- Holds an M8 inductive sensor that sees a flag pass once a turn. 40 needed a year.
- Datum: the spindle's axis where it crosses the inner face of the housing's front plate.
- Sensor: 35 mm long, pointing straight at the spindle, its axis 11.5 mm off the plate and its face 38.5 mm from the datum. Two nuts, 13 mm across flats and 4 mm thick, clamp it.
- Plate: two M3 threads 63 mm out from the datum, 6 and 15 mm to one side of the sensor's line.
- Room: the flag sweeps a radius of 37.5 mm. On the screws' side a belt runs 26 mm from the sensor's line, from 19 mm off the plate onward.
- Load: the 12 g sensor and its cable. Dry air. The gap to the flag must be adjustable.

A sensor that stands parallel to the plate and is clamped by two nuts asks for an angle: a foot on the plate and an upright across the sensor. I cut it by laser from 1.5 mm stainless 304, which needs no plating, and fold it once with a 1.5 mm inside radius.

The upright stands 51 mm from the spindle, so the sensor's nose reaches 12.5 mm through it and its nuts set the gap. It is 20 mm high; the nut's corners end at 19. Its 8.3 mm hole starts 4.3 mm above the bend, far enough not to be pulled oval.

The foot is 18 mm long and 30 wide, with two 3.4 mm holes. The nearer one is 6 mm to the side, so a hex key passes beside the 8 mm sensor. The bracket ends 21 mm to that side, short of the belt.

The part in CadQuery (millimetres):

```python
"""Sensor bracket. Its foot lies on z = 0; it goes onto the front plate turned over about X."""

import cadquery as cq

CLEARANCE = {2: 2.2, 3: 3.4, 4: 4.5, 5: 5.5}
PLATE = 12
FLANGE_BACK = -22
FLAG_T = 3
SENSOR_HOLE = 8.3
SENSOR_Z = FLANGE_BACK - FLAG_T / 2
SENSOR_SCREWS = [(63, -6), (63, -15)]
HOLDER_T, HOLDER_X, HOLDER_TOE, HOLDER_Y, HOLDER_H = 1.5, 51, 69, (-21, 9), 20


x, t = HOLDER_X, HOLDER_T
bracket = (
    cq.Workplane("XZ", origin=(0, -HOLDER_Y[0], 0))
    .polyline([(x, 0), (HOLDER_TOE, 0), (HOLDER_TOE, t), (x + t, t), (x + t, HOLDER_H), (x, HOLDER_H)])
    .close()
    .extrude(HOLDER_Y[1] - HOLDER_Y[0])
)
bracket = bracket.edges("|Y").edges(cq.selectors.NearestToPointSelector((x + t, 0, t))).fillet(t)
bracket = bracket.edges("|Y").edges(cq.selectors.NearestToPointSelector((x, 0, 0))).fillet(2 * t)

screw_holes = (
    cq.Workplane("XY")
    .pushPoints([(sx, -sy) for sx, sy in SENSOR_SCREWS])
    .circle(CLEARANCE[3] / 2)
    .extrude(t)
)
sensor_hole = cq.Workplane("YZ", origin=(x, 0, -SENSOR_Z - PLATE)).circle(SENSOR_HOLE / 2).extrude(t)

result = bracket.cut(screw_holes).cut(sensor_hole)
```
